- Carries one of the two steering bearings at each end of a tractor's front axle beam.
- Datum: the wheel axis's height on the kingpin's axis; an upper and a lower ear are alike.
- The beam's end is a hollow section 160 wide, with its face 100 from the datum. It stops 120 inboard of the kingpin; a 20 mm end plate closes it.
- Bearing: sealed taper roller 33210, 50 x 90 x 32, entered from the outer side. The journal ends level with the cup's back.
- The steering knuckle turns round the ear. Its lug stands 152 from the datum, and its upright plate never comes nearer than 65 to the kingpin's axis.
- Loads: 31.5 kN wheel load along the kingpin, doubled by shock; about 80 kN sideways in a brake stop.
- Mud and water.
- 100 a year.

Between beam face and lug there is 52 mm. A 50 mm S355 plate fills it with 2 mm of running gap, and welds straight onto the beam.

The outer end is round, with a radius of 62 mm, so the knuckle's plate clears it by 3 mm at any steering angle. That leaves 17 mm of wall round the 90 mm cup. Inboard the plate runs 270 mm from the kingpin, so 150 mm lies on the beam.

The doubled wheel load bends the overhang: 63 kN × 100 mm to the end plate is 6.3 kNm, and 124 by 50 mm takes it at 122 MPa.

The seat is milled and bored 32 mm deep, 0.04 mm tight for the cup. A 78 mm relief goes 3 mm deeper, so the journal and cone touch nothing. The remaining 15 mm floor closes the bearing to dirt from the beam's side. The profile is plasma-cut first.

The part in CadQuery (millimetres):

```python
"""Kingpin ear. The origin is on the kingpin's axis at the beam's face, 100 from the wheel axis; Z points to the knuckle's lug, X outward to the wheel."""

import cadquery as cq

TIGHT = 0.04
EAR_T = 50
EAR_R = 62
EAR_L = 270
KINGPIN_BEARING = (50, 90, 32)
EAR_RELIEF = (78, 35)

result = (
    cq.Workplane("XY")
    .moveTo(-EAR_L, -EAR_R)
    .lineTo(0, -EAR_R)
    .threePointArc((EAR_R, 0), (0, EAR_R))
    .lineTo(-EAR_L, EAR_R)
    .close()
    .extrude(EAR_T)
    .faces(">Z")
    .workplane(origin=(0, 0, EAR_T))
    .cboreHole(EAR_RELIEF[0], KINGPIN_BEARING[1] - TIGHT, KINGPIN_BEARING[2], EAR_RELIEF[1])
)
```
